This is the cover of the robot's mist unit, worn as a backpack; 50,000 a year. Depth d runs back from the torso's pocket floor, height h from the outlet's centre, x from the middle.

- Pocket: about 71 mm wide, from h = −32 to +62. A collar sits above h = +65.
- Outlet nozzle: 28 mm body, centred at d = 39.2, facing back and 14° down. Its 32 mm flange bears on the cover from inside.
- Filler: centre at d = 28.4, h = 58.5, axis leaning back 22° from vertical. A 7.4 mm plug passes; its 14 mm head needs a flat, with a tab reaching 9 mm from the axis.
- Tank: 21.2 mm wide, loose sideways near h = +30.
- Screws, 2 mm: one from outside into a 4.4 mm torso boss, 7 mm high, at h = −24.5; two from inside at x = ±17, h = +46.5.

The nozzle's seal pushes outward with about 66 N. Children also lift the robot by this cover, 32 N with a jerk. Spilt water must get out.

The seal's 66 N points 14° down, so 64 N of it pulls straight back. Its line meets the pocket's floor at h = 39.2 × tan 14° = +9.8, between the screws, so the lower one carries 64 × (46.5 − 9.8) / 71 = 33 N and the upper two share the other 31 N. The lower screw therefore gets a 7 mm boss with a sunk head, and a socket that fits over the torso's boss. The upper two run into 4.4 mm bosses from inside, out of a child's reach.

ABS, injection moulded with a 1.9 mm wall, suits a shell that gets dropped. It opens toward the torso and draws straight off its core, except at the filler. That hole runs vertically, across the draw, so it needs the one side slide.

A 39 mm boss carries the tilted outlet and gives the nozzle's flange a flat seat behind the wall. The filler hole is 8.4 mm, clear of the plug, in a flat of 9.5 mm radius that takes the cap's tab. Two inner ribs stand 0.3 mm off the tank's sides at their free edges and, thickened by their draft, 0.1 mm off at its back. A notch 4 mm wide in the lower rim drains spills. The raised panels and gills are styling.

The model, in build123d:

```python
"""Backpack: x from the middle, y up from the ground (h = y - 166.5), z back from the pocket's floor (d = z).

OUTLET and FILLER are given as (y, z) of the robot: y back from its middle, 24 mm ahead of the pocket's floor, and z up from the ground."""

from bisect import bisect
from functools import cache
from itertools import accumulate
from math import copysign, cos, hypot, pi, radians, sin, tan
from build123d import *

def slope(angle):
    return tan(radians(angle))


def flipped(points):
    return [(-x, y) for x, y in points[::-1]]


def symmetric(half):
    """A closed outline from its right half."""
    return half + [p for p in flipped(half) if p[0]]


def oblong(x0, y0, x1, y1):
    return [(x0, y0), (x1, y0), (x1, y1), (x0, y1)]


RIB = 1.3
DRAFT = 0.7
FACE_DRAFT = 1.5
LEAST_DRAFT = 0.6
PLAY = 0.15
FAR = 70  # beyond every shell
PILOT_D = 1.7
CLEAR_D = 2.3
WELL_D = 4.4
BOSS_D, WELL_BOSS_D, SPIGOT_H, SEAT_H = 4.4, 7, 1.2, 3
SCREW_L = 8
SOFT_FLAT = 45
PACK_Y, PACK_TOP, PACK_WALL, PACK_RELIEF = 24, 228, 1.9, 0.9
PACK_ROWS = ((170, -34.2, 34.2, 35.4, 2.6, 2.6, 0), (183, -35, 35, 36, 2.6, 2.6, 0), (195, -34.6, 34.6, 35.6, 2.6, 2.6, 0))
PACK_TIPS = dict(low=(134.6, -3, 3, 2, 2.2), top=(228.4, -11, 11, 7, 1.8))
PACK_PANEL = symmetric([(0, 140), (14, 144), (22.6, 160), (24.4, 190), (22.6, 210), (14.6, 222), (0, 226)])
PACK_BAND = symmetric([(0, 138), (16, 141.6), (27, 154), (31.6, 170), (32.8, 188), (31.4, 204), (25.6, 216), (14, 224), (0, 226.8)])
PACK_VALLEY = symmetric([(0, 150), (11, 156), (17, 172), (17.6, 192), (16.6, 210), (13.6, 226), (0, 232)])
PACK_YOKES = (symmetric([(0, 201), (9, 204), (13.6, 214), (12, 224), (0, 225.4)]), symmetric([(0, 210), (8, 212.4), (11.2, 218.4), (9, 224), (0, 224.8)]))
PACK_GILLS = [(29.6 - 0.006 * (z - 183) ** 2, z) for z in range(162, 210, 7)]
OUTLET, OUTLET_TILT, OUTLET_BOSS_D = (63.2, 166.5), 14, 39
NOZZLE_D = 28
FILLER = (52.4, 225)
FILLER_TILT = 22
SPOUT_D = 19
PACK_SCREW = (0, 142)
PACK_BOSS_H = 7
PACK_INNER_SCREWS = [(-17, 213), (17, 213)]
TANK_W = 10.6
TANK_BORE = 7
DRAIN_W = 4
SUB, BOTH = Mode.SUBTRACT, Mode.INTERSECT


def grown(points, by):
    """A closed outline moved outward."""
    ring = [Vector(*p) for p in points]
    turn = copysign(1, sum(a.cross(b).Z for a, b in zip(ring, ring[1:] + ring[:1])))
    normals = [(b - a).normalized().cross(Vector(0, 0, turn)) for a, b in zip(ring, ring[1:] + ring[:1])]
    return [tuple(p + (m + n) * (by / max(1 + m.dot(n), 0.3)))[:2] for p, m, n in zip(ring, normals[-1:] + normals, normals)]


def outline(points, z=0, r=0, smooth=False, halved=False):
    """A closed wire through the points: a polygon, with corners of radius r, or one smooth curve, whole or in two halves."""
    points = [Vector(x, y, z) for x, y in points]
    if smooth:
        curve = Edge.make_spline(points, periodic=True)
        return Wire([curve.trim(0, 0.5), curve.trim(0.5, 1)] if halved else [curve])
    wire = Wire.make_polygon(points)
    return Face(wire).fillet_2d(r, Face(wire).vertices()).outer_wire() if r else wire


def prism(points, z0, z1, draft=DRAFT, **style):
    """The outline at z0, growing by its draft toward z1; a negative draft narrows it."""
    if not draft:
        return Solid.extrude(Face(outline(points, z0, **style)), (0, 0, z1 - z0))
    return Solid.make_loft([outline(points, z0, **style), outline(grown(points, abs(z1 - z0) * slope(draft)), z1, **style)], ruled=True)


def post(d, z0, z1, at=(0, 0), draft=DRAFT):
    """A round post or hole, d across at z0, growing by its draft toward z1."""
    high, foot = abs(z1 - z0), Plane((*at, z0), x_dir=(0, 1, 0), z_dir=(0, 0, z1 - z0))
    return Solid.make_cone(d / 2, d / 2 + high * slope(draft), high, foot) if draft else Solid.make_cylinder(d / 2, high, foot)


def rod(d, start, end):
    way = Vector(end) - Vector(start)
    return Solid.make_cylinder(d / 2, way.length, Plane(start, z_dir=way))


def beyond(points, side, lean=DRAFT):
    """All that lies above (side 1) or below (side -1) a curve; its face leans by the draft."""
    line = [Vector(x, y + 2 * side * slope(lean), -2) for x, y in points]
    edge = Edge.make_spline(line) if len(line) > 2 else Edge.make_line(*line)
    back = [line[-1], line[-1] + Vector(0, side * FAR), line[0] + Vector(0, side * FAR), line[0]]
    return Solid.extrude(Face(Wire([edge, *map(Edge.make_line, back, back[1:])])), (0, -side * FAR * slope(lean), FAR))


def level(y, side):
    return beyond([(-2 * FAR, y), (2 * FAR, y)], side)


def section(y, x0, x1, high, n0, n1, crest, lean, sink, blunt):
    """One rib of a sculpted body: two quarter superellipses that lean in from the parting plane. A blunt one is longer, and softly flattened at x1."""
    fine, lean = [], min(lean * high, 0.4 * min(x1 - crest, crest - x0))
    for k in range(401):
        turn = k * pi / 400
        reach, n = (x1 - crest, n1) if k < 200 else (crest - x0, n0)
        rise = sin(turn) ** (2 / n) if 0 < k < 400 else 0
        out = abs(cos(turn)) ** (2 / n)
        if blunt and k < 200:
            out *= 1 + blunt / reach
            out /= (1 + out**SOFT_FLAT) ** (1 / SOFT_FLAT)
        fine.append(Vector(crest + (reach - lean * rise) * copysign(out, cos(turn)), y, (high + sink) * rise - sink))
    bends = [0, *((b - a).get_angle(c - b) for a, b, c in zip(fine, fine[1:], fine[2:]))]
    length = [(b - a).length for a, b in zip(fine, fine[1:])]
    run = [0, *accumulate(step / sum(length) + bend / 400 for step, bend in zip(length, bends))]
    spots = [(bisect(run, s := run[-1] * k / 18) - 1, s) for k in range(1, 18)]
    points = [fine[0], *(fine[i] + (fine[i + 1] - fine[i]) * ((s - run[i]) / (run[i + 1] - run[i])) for i, s in spots), fine[-1]]
    ways = [Vector(-lean, 0, way * high).normalized() * (a - b).length for way, a, b in ((1, *points[:2]), (-1, *points[-2:]))]
    return Wire([Edge.make_spline(points, ways, parameters=list(range(19)), scale=False), Edge.make_line(fine[-1], fine[0])])


def laid(rows, wall=0, low=None, top=None, count=26):
    """The rows moved in by a wall, closed by their tips and evenly spaced."""
    def moved(k, i, way):
        a, b = rows[max(k - 1, 0)], rows[min(k + 1, len(rows) - 1)]
        at_tip = (k == 0 and low) or (k == len(rows) - 1 and top)
        return rows[k][i] + way * wall * (1 if at_tip else hypot(1, (b[i] - a[i]) / (b[0] - a[0])))

    def closing(row, tip, way):
        *end, n = tip
        end[0] -= way * wall
        turns = [radians(a) for a in range(10, 91, 8)]
        return [(row[0] + (end[0] - row[0]) * sin(t) ** (2 / n), *(e + (r - e) * abs(cos(t)) ** (2 / n) for r, e in zip(row[1:4], end[1:])), *row[4:]) for t in turns]

    flat = [(r[0], moved(k, 1, 1), moved(k, 2, -1), moved(k, 3, -1), *r[4:]) for k, r in enumerate(rows)]
    flat = (closing(flat[0], low, -1)[::-1] if low else []) + flat + (closing(flat[-1], top, 1) if top else [])
    steps = [hypot(b[0] - a[0], max(abs(v - u) for u, v in zip(a[1:4], b[1:4]))) for a, b in zip(flat, flat[1:])]
    rates = [[(v - u) / h for u, v in zip(a, b)] for a, b, h in zip(flat, flat[1:], steps)]
    slopes = [rates[0], *([2 * p * q / (p + q) if p * q > 0 else 0 for p, q in zip(a, b)] for a, b in zip(rates, rates[1:])), rates[-1]]
    out = []
    for i in range(count):
        s, k = i * sum(steps) / (count - 1), 0
        while k < len(steps) - 1 and s > steps[k]:
            s, k = s - steps[k], k + 1
        t, h = s / steps[k], steps[k]
        out.append([(1 + 2 * t) * (1 - t) ** 2 * a + t * (1 - t) ** 2 * h * p + t * t * (3 - 2 * t) * b + t * t * (t - 1) * h * q for a, b, p, q in zip(flat[k], flat[k + 1], slopes[k], slopes[k + 1])])
    return out


@cache
def hull(rows, wall=0, low=None, top=None, sink=0, blunt=0):
    """Half of a sculpted body. A wall moves its surface in (out, if negative); sink lets it run on below the parting plane."""
    return Solid.make_loft([section(*row, slope(FACE_DRAFT), sink, blunt) for row in laid(rows, wall, low, top)])


def bosses(places, wells, base=0):
    """Screw bosses: the wide ones take the heads, the slim ones the threads."""
    return [post(WELL_BOSS_D if wells else BOSS_D, base, FAR, at) for at in places]


def screw_wells(places, base=0):
    """Socket for the torso's boss, clearance hole and well for the head."""
    return [cut for at in places for cut in (post(BOSS_D + 2 * PLAY, base + SPIGOT_H, base - 1, at), post(CLEAR_D, base, base + FAR / 2, at, 1), post(WELL_D, base + SEAT_H, FAR, at, LEAST_DRAFT))]


def pilots(places, mouth, depth=SCREW_L):
    """Pilot holes with a lead-in; a negative depth bores downward."""
    return [cut for at in places for cut in (post(PILOT_D, mouth, mouth + depth, at, -LEAST_DRAFT), post(CLEAR_D, mouth, mouth + copysign(0.5, depth), at, -40))]


def both_sides(shapes):
    return [s for shape in shapes for s in (shape, shape.mirror(Plane.YZ))]


def pack_plane(at, tilt):
    """A plane in the backpack's frame, through a point given as (y, z) of the robot; its normal rises by tilt from straight back."""
    return Plane((0, at[1], at[0] - PACK_Y), x_dir=(1, 0, 0), z_dir=(0, sin(radians(tilt)), cos(radians(tilt))))


def outlet():
    return pack_plane(OUTLET, -OUTLET_TILT)


def filler():
    return pack_plane(FILLER, 90 - FILLER_TILT)


def spout(wall=0):
    r = SPOUT_D / 2 - wall
    with BuildPart() as ridge:
        with BuildSketch(filler().offset(-wall)):
            with BuildLine():
                ThreePointArc((-r, 0), (0, -r), (r, 0))
                Polyline((r, 0), (r + 0.5, 26), (-r - 0.5, 26), (-r, 0))
            make_face()
        extrude(amount=-19)
        split(bisect_by=Plane.XY.offset(1))
    return ridge.part


def pack_hull(wall=0, sink=0):
    return hull(PACK_ROWS, wall, sink=sink, **PACK_TIPS)


def filler_hole():
    middle = filler().offset(-PACK_WALL / 2).origin
    return rod(TANK_BORE + 1.4, middle - Vector(0, 3, 0), middle + Vector(0, 3, 0))


def drain():
    """A notch at the foot of the backpack's rim lets out what is spilt at the filler."""
    foot = PACK_TIPS["low"][0]
    return prism(oblong(-DRAIN_W / 2, foot - 2, DRAIN_W / 2, foot + 3.4), 1, -1)


with BuildPart() as rails:
    add(prism(PACK_PANEL, 5, FAR * 0.6, -DRAFT, smooth=True, halved=True))
    add(pack_hull(-2 * PACK_RELIEF), mode=BOTH)
    add(prism(PACK_VALLEY, 4, FAR * 0.7, smooth=True, halved=True), mode=SUB)
layers = [prism(plan, 5, FAR * 0.6, -DRAFT, smooth=True, halved=True) & pack_hull(-k * PACK_RELIEF) for k, plan in zip((0.5, 0.8, 1.7, 2.8), (PACK_BAND, grown(PACK_PANEL, -0.8), *PACK_YOKES))]
with BuildPart() as gills:
    add(both_sides([prism([(x - 2.4, z + 2.6), (x - 2.4, z + 0.6), (x + 1.8, z - 2.6), (x + 1.8, z - 0.6)], 8, FAR / 2) for x, z in PACK_GILLS]))
    add(pack_hull(0.6), mode=SUB)
with BuildPart() as room:
    add([pack_hull(PACK_WALL, sink=1), spout(PACK_WALL), outlet() * post(OUTLET_BOSS_D - 2 * PACK_WALL + 0.6, -PACK_WALL, -15, draft=OUTLET_TILT + 2)])
    add([level(PACK_TOP - PACK_WALL, 1)] + bosses(PACK_INNER_SCREWS, False) + bosses([PACK_SCREW], True, PACK_BOSS_H - SPIGOT_H), mode=SUB)
    add(both_sides([prism(oblong(TANK_W + 0.3, 191, TANK_W + 0.3 + RIB, 204), 12, FAR * 0.6, LEAST_DRAFT)]), mode=SUB)
with BuildPart() as pack:
    boss = post(OUTLET_BOSS_D, 0, -16, draft=OUTLET_TILT + 2)
    add([pack_hull(), rails.part, *layers, spout(), outlet() * boss.fillet(1.5, boss.edges().group_by(Axis.Z)[-1])])
    add([level(PACK_TOP, 1), room.part, gills.part, filler_hole(), drain(), outlet() * post(NOZZLE_D + 0.3, 0.01, -PACK_WALL - 0.1, draft=OUTLET_TILT + 1)], mode=SUB)
    add(screw_wells([PACK_SCREW], PACK_BOSS_H - SPIGOT_H) + pilots(PACK_INNER_SCREWS, 0, 12), mode=SUB)

result = pack.part
```
